A 315 kVA dry-type transformer hangs from two beams along its upper yoke. This is the front one, which also presses the coils down. We need 300 a year.

Datum: middle of the back face; x along, y forward, z up.
- Tie pins, 24 diameter, reach 8.5 forward at x = 0 and ±410, z = -0.5.
- M12 bolts to the end beams: x = ±515, z = ±34.
- Lifting lugs, 68 × 12, stand at z = 65, x = ±368, y = 12. Each takes 5.4 kN on a sling at 60° to the floor.
- M10 pressure screws at x = ±126, ±284 and ±536, y = 29, adjustable from above. They bear on shims at z = -84 and push back with 3.6 kN each.
- Three insulator tabs, 36 × 12, hang from this part at x = 0 and ±410, with their insulators' axes at z = 37 and their fronts at y = 55.
- A 25 mm towing eye near each end.
- Bay width 1,350; indoor air.

The lugs, tabs and screws need a top ledge, a bottom ledge and an upright back, so a channel does the whole job: 130 high, 55 deep, 8 thick, 1,220 long. No standard rolled channel has that size, so it is welded from three strips of 8 mm plate, a back 130 wide and two ledges 47 wide, with full-penetration seams dressed flush outside.

In service the lower flange is the critical place. A screw pushes with 3.6 kN, 21 in front of the web. Spread at 45° over 52 mm of flange, that bends it at 3,600 × 21 / 555 = 136 MPa. The slings twist the same section, so I choose S355 for margin.

Lifting bends the beam little. Even if the centre pin took everything, 4.7 kN × 368 mm over 65.6 cm³ gives 26 MPa. The slings also pull inward along the beam with 2.4 kN, at the lugs' eyes 135 above its middle: 2.4 kN × 135 mm adds 5, which makes 31 MPa.

The pin holes are 25 and lie at z = 0, so each pin bears on the bottom of its hole when the screws push the beam up. The bolt holes are 13.5. The six screw holes are tapped M10 through the lower flange. The towing eyes lie at x = ±567, outside the end bolts.

The model, in build123d:

```python
"""Front upper clamp."""

from build123d import *

SIDES = (-1, 1)
CLEAR = {4: 4.5, 6: 6.6, 8: 9, 10: 11, 12: 13.5}
LIMB_PITCH = 410
PHASE_X = (-LIMB_PITCH, 0, LIMB_PITCH)
CLAMP_L, CLAMP_Y, FLANGE = 1220, 170, 55  # the backs of the clamps stand CLAMP_Y each side of the middle
UPPER_H = 130
UPPER_T = 8
STUD_X = 515
STUD_PITCH = 68
TOW_D, TOW_X = 25, 567
PIN_HOLE = 25
PRESS_X = 126
PRESS_Y = 199


def channel_section(web, flange, thickness):
    """A channel with its back on the y axis and its flanges toward +x."""
    # The flanges are parallel, without taper or root radius
    with BuildSketch() as section:
        Rectangle(flange, web, align=(Align.MIN, Align.CENTER))
        with Locations((thickness, 0)):
            Rectangle(flange, web - 2 * thickness, align=(Align.MIN, Align.CENTER), mode=Mode.SUBTRACT)
    return section.sketch


PRESS_HOLES = [(x + s * PRESS_X, PRESS_Y - CLAMP_Y) for x in PHASE_X for s in SIDES]


def clamp_channel(height, thickness):
    """A yoke clamp along x, its back on y = 0, with the holes for end bolts, tie pins and towing."""
    with BuildPart() as clamp:
        with BuildSketch(Plane.YZ):
            add(channel_section(height, FLANGE, thickness))
        extrude(amount=CLAMP_L / 2, both=True)
        with BuildSketch(Plane.XZ):
            with GridLocations(2 * STUD_X, STUD_PITCH, 2, 2):
                Circle(CLEAR[12] / 2)
            with GridLocations(2 * TOW_X, 0, 2, 1):
                Circle(TOW_D / 2)
            with GridLocations(LIMB_PITCH, 0, 3, 1):
                Circle(PIN_HOLE / 2)
        extrude(amount=-thickness, mode=Mode.SUBTRACT)
    return clamp.part


with BuildPart() as clamp:
    add(clamp_channel(UPPER_H, UPPER_T))
    with BuildSketch(Plane.XY.offset(-UPPER_H / 2)):
        with Locations(*PRESS_HOLES):
            Circle(10 / 2)  # tapped M10 for the pressure screws
    extrude(amount=UPPER_T, mode=Mode.SUBTRACT)

result = clamp.part
```
